Once the live metal has been slid sideways into a terminal block's housing, this part closes the pocket under it, keeps the metal in and stops the wires.

Datum in mm: x = 0 middle, y = 0 open face, z = 0 underside of the copper bar.

- Pocket: x ±14.7, z −7.45 to −0.75, floor at y = 4.6. Its lower edge rises to z = −6.15 between x = −6.45 and −3.6.
- A block in the pocket, x ±6.4, has its front at y = 0.8 and two round holes, 1.6 diameter, 3 deep, at (±4.9, −4.05).
- Copper collars, x ±6.7 to 13, front at y = 0.425, reach z = −1.6; their outer walls reach −3.
- Wires to 2.7 thick come down inside the outer walls, leaning 15°, and must stop at z = −6.25.
- Housing ribs at z = −7.05, x ±8.5 to 11.5, can take the push.
- In use a neighbouring block or an end plate covers the open face; the 800 V hold only then.
- 800 V, V0, 105 °C; 2,000,000 a year.

The part is a flat cover with a cup behind it for each wire, injection moulded in PA6 V0. Cups and pegs all point along the draw, so a plain two-plate mould makes it.

The plate is 0.8 mm thick and lies flush on the block in the pocket. In front of the collars its back is cut away to y = 0.425, so it stands right against the copper and keeps the bar from sliding out.

Each cup has 0.7 mm walls and is 5.3 mm wide inside, from x = 7.5 to 12.8. That takes the leaning wire and clears the collar's long outer wall. Its floor at z = −6.25 stops the wire; the underside lies 0.1 mm above the housing's ribs, which take the push. The walls also lengthen the path from the bare wire tip.

Two square pegs measure 1.85 mm over their corners in 1.6 mm holes. Only the corners are crushed, so it presses in without glue or clips.

CAD program (build123d, mm):

```python
"""Insert. Here z = 0 lies 18.45 mm below the underside of the copper bar, the brief's z = 0."""

from build123d import *

WIDTH = 5.2
DRAFT = 0.5
BACK_WALL = 0.6
FLOOR = WIDTH - BACK_WALL
MID = 2.5  # middle plane of the metal parts and passages
LEAD_IN = 0.2
COLLAR_WALL = 0.7
CLAMP_WINDOW = (7.4, 12.3, 2.75, 0.3)
INSERT = [(-14.35, 17.5, 1), (-14.35, 11.4, 0.5), (-7.6, 11.4, 0.5), (-6.55, 12.5, 0.5), (-3.45, 12.5, 1.3),
          (-2.9, 11.4, 0.3), (14.35, 11.4, 0.5), (14.35, 17.5, 1)]
INSERT_T = 0.8
NOTCH = [(-3.55, 18), (-3.55, 16.3, 0.9), (-1.6, 16.3, 0.9), (-1.6, 18)]
RECESS, RECESS_DEPTH = [(6.5, 18), (6.5, 16, 0.7), (15, 16), (15, 18)], 0.05
COLLAR_LAND = [(6.5, 18), (6.5, 15.2, 0.7), (15, 15.2), (15, 18)]  # keeps the bar in
WIRE_CUP = [(6.8, 16.7), (6.8, 12.5, 0.8), (7.75, 11.5, 0.8), (13.5, 11.5, 1.2), (13.5, 16.7), (12.8, 16.7),
            (12.8, 12.2, 0.5), (7.5, 12.2, 0.8), (7.5, 16.7)]  # surrounds and stops the wire's tip
PEGS, PEG_HOLE, PEG_L = [(hand * 4.9, 14.4) for hand in (1, -1)], 1.6, 2.5
PEG_CRUSH = 0.25  # square pegs in round holes: only their corners are crushed


def mirrored(corners, about=0):
    return [(2 * about - x, *rest) for x, *rest in reversed(corners)]


def both(corners, about=0):
    return [corners, mirrored(corners, about)]


def side(y):
    return Plane.XZ.offset(-y)


def prism(corners, start, end, taper=DRAFT):
    """An outline drawn across the block, narrowing from y = start to y = end."""
    with BuildPart() as solid:
        with BuildSketch(side(start)):
            with BuildLine():
                FilletPolyline([c[:2] for c in corners], radius=[sum(c[2:]) for c in corners], close=True)
            make_face()
        extrude(amount=start - end)
        if taper:
            walls = solid.faces().filter_by(Plane.XZ, reverse=True)
            draft(walls, Plane((0, start, 0), z_dir=(0, end - start, 0)), taper)
    return solid.part


collar_face = MID - CLAMP_WINDOW[2] / 2 - COLLAR_WALL
with BuildPart() as insert:
    add(prism(INSERT, 0, INSERT_T))
    add(prism(NOTCH, INSERT_T, 0), mode=Mode.SUBTRACT)
    for corners in both(RECESS):
        add(prism(corners, 0, RECESS_DEPTH), mode=Mode.SUBTRACT)
    for corners in both(COLLAR_LAND):
        add(prism(corners, INSERT_T, collar_face), mode=Mode.SUBTRACT)
    for corners in both(WIRE_CUP):
        add(prism(corners, collar_face, FLOOR - 0.1))
    with BuildSketch(side(INSERT_T)), Locations(*PEGS):
        RegularPolygon((PEG_HOLE + PEG_CRUSH) / 2, 4, rotation=45)
    extrude(amount=-PEG_L)
    chamfer(insert.edges(Select.LAST).group_by(Axis.Y)[-1], LEAD_IN)

result = insert.part
```
